- Front end shield of a hollow-shaft motor that drives a robot's shoulder reducer. It joins the two, carries the front bearing and keeps reducer grease out of the windings.
- Datum: the reducer's back face; "behind" is toward the motor.
- Reducer: recess of 80 mm, 7.3 deep; four M5 threads on a 128 mm circle.
- Motor housing: 140 mm outside, 115 bore; its four long M5 screws run through to the reducer.
- Bearing 45 × 68 × 12, from 3 to 15 mm behind the face. A spring pushes it toward the reducer with about 200 N.
- Lip seal 42 × 55 × 7 ahead of the bearing, on a 42 mm shaft.
- The stator begins 17 mm behind the face.
- Torque passed: about 12 N m. Warm, greasy on one side. 400 a year.

Every face that matters here is round about one axis, so the plate is turned from 6061-T6. Its loads are small, and aluminium carries the motor's heat to the reducer.

A flange of 140 × 10 mm lies between housing and reducer, with four 5.5 mm holes for the long screws. A nose of 80 mm, 7 long, centres it in the reducer; a 5 mm pilot of 115 centres the housing.

The bearing sits in a 68 mm bore, against a shoulder 6.5 mm wide that takes the spring's push. Ahead of it the seal has a 55 mm seat, 8 mm deep, ending at a lip with a 51 mm hole for the shaft. That closes the way along the shaft. The way round the nose is closed by a 2 mm O-ring in a groove 1.6 deep. Between groove and seal seat there remain 10.9 mm of metal.

CAD program (FreeCAD, mm):

```python
"""A2 motor plate. The datum, the reducer's back face, lies at z = -24; the motor is toward -z."""

import math
import FreeCAD as App
import Part
from FreeCAD import Vector

LEAD_IN = 0.5
SLIP = 0.04               # off the diameter of a pilot
GROOVE_WIDE = 2.65
GROOVE_DEEP = 1.6
CLEARANCE = 5.5           # M5

housing = 140
stator = 115
ties = 128
bearing = (45, 68, 12)
seal = (42, 55, 7)
spigot = 80
plate = (7, 10, 5)

# The heights of the faces, from the reducer backward.
z_reducer = -24
z_nose = z_reducer + plate[0]
z_joint = z_reducer - plate[1]
z_plate = z_joint - plate[2]


def polar(r, angle):
    return r * math.cos(math.radians(angle)), r * math.sin(math.radians(angle))


def ring(pcd, count, start=0):
    return [polar(pcd / 2, start + 360 * k / count) for k in range(count)]


def contour(points):
    """A closed outline of (radius, height). A corner's third number is a chamfer."""
    out = []
    for before, point, after in zip(points[-1:] + points[:-1], points, points[1:] + points[:1]):
        corner = Vector(point[0], 0, point[1])
        if len(point) == 2:
            out.append(corner)
            continue
        for other in (before, after):
            toward = Vector(other[0], 0, other[1]) - corner
            toward.normalize()
            out.append(corner + toward * point[2])
    return out + out[:1]


def turn(points):
    """Revolves a half section of (radius, height) about the z axis."""
    face = Part.Face(Part.makePolygon(contour(points)))
    return face.revolve(Vector(0, 0, 0), Vector(0, 0, 1), 360)


def groove(r, z):
    """The corners of an O-ring groove in a diameter, from its lower flank at z."""
    return [(r, z), (r - GROOVE_DEEP, z), (r - GROOVE_DEEP, z + GROOVE_WIDE), (r, z + GROOVE_WIDE)]


def motor_plate_section():
    nose, rear = (spigot - SLIP) / 2, (stator - SLIP) / 2
    z_bearing = z_plate + bearing[2]
    z_seal = z_bearing + seal[2] + 1
    return [(bearing[1] / 2, z_plate, LEAD_IN), (rear, z_plate, LEAD_IN), (rear, z_joint),
            (housing / 2, z_joint), (housing / 2, z_reducer, LEAD_IN), (nose, z_reducer),
            *groove(nose, z_reducer + 1.5), (nose, z_nose, LEAD_IN),
            (seal[1] / 2 - 2, z_nose), (seal[1] / 2 - 2, z_seal), (seal[1] / 2, z_seal),
            (seal[1] / 2, z_bearing, LEAD_IN), (bearing[1] / 2, z_bearing)]


shield = turn(motor_plate_section())
tie_holes = [Part.makeCylinder(CLEARANCE / 2, plate[1], Vector(x, y, z_joint)) for x, y in ring(ties, 4, 45)]

result = shield.cut(tie_holes)
Part.show(result)
```
